At the top of each 10 kV bushing, a nut with a 26 mm flange has to press a soft rubber ring evenly onto the porcelain, so that oil doesn't rise past the 12 mm stem. The ring measures 36 mm outside and 5 mm thick when free, has an 11.6 mm bore stretched onto the stem, and is to be squeezed to 4 mm on a flat top that is 52 mm across; this part lies between nut and ring and must also stop the rubber from creeping outward. The pressure in the rubber is estimated at 2 MPa, the air is damp and between −25 and about 50 °C, and 900 pieces are wanted a year.

A nut alone would press only the middle of the ring and let the rest bulge. I turn a shallow cap from C360 brass, which doesn't rust in damp air.

- **Rim:** 40 mm inside and 3 mm deep. The squeezed ring spreads to √(12² + 1.25 × (36² − 11.6²)) = 40 mm, so it just fills the rim. With the ring at 4 mm, the rim still stands 1 mm off the porcelain, and the nut's force goes into the rubber.
- **Plate:** 6 mm thick. Outside the nut's flange, 725 mm² of rubber pushes up with 1.45 kN at a lever of 3.75 mm. Spread over the flange's 82 mm circumference, that bends the plate at about 11 MPa.
- **Outside:** 46 mm, which stays within the edge of the porcelain's flat top. The upper edge is rounded to 3 mm.
- **Bore:** 12.5 mm slides freely over the stem.

The part in build123d (millimetres):

```python
"""HV stem cap."""

from math import acos, sin, tan
from build123d import *

STEM_CAP = 6


def outline(*corners):
    """A sketch through corners (u, v) or (u, v, radius)."""
    points, turns = [Vector(c[0], c[1]) for c in corners], []
    for k, (corner, p) in enumerate(zip(corners, points)):
        if len(corner) == 2:
            turns.append((p,))
            continue
        back, on = (points[k - 1] - p).normalized(), (points[(k + 1) % len(points)] - p).normalized()
        half, r = acos(back.dot(on)) / 2, corner[2]
        turns.append((p + back * (r / tan(half)), p + (back + on).normalized() * (r / sin(half) - r), p + on * (r / tan(half))))
    with BuildSketch(mode=Mode.PRIVATE) as shape:
        with BuildLine():
            for k, turn in enumerate(turns):
                if (turns[k - 1][-1] - turn[0]).length > 1e-6:
                    Line(turns[k - 1][-1], turn[0])
                if len(turn) == 3:
                    ThreePointArc(*turn)
        make_face()
    return shape.sketch


def turned(*profile, mode=Mode.ADD):
    """Revolves corners (radius, z) about z."""
    revolve(Plane.XZ * outline(*profile), Axis.Z, mode=mode)


bore = 12.5
outside = 46

with BuildPart() as cap:
    turned((bore / 2, 0), (outside / 2 - 3, 0), (outside / 2 - 3, -3), (outside / 2, -3), (outside / 2, STEM_CAP, 3), (bore / 2, STEM_CAP))

result = cap.part
```
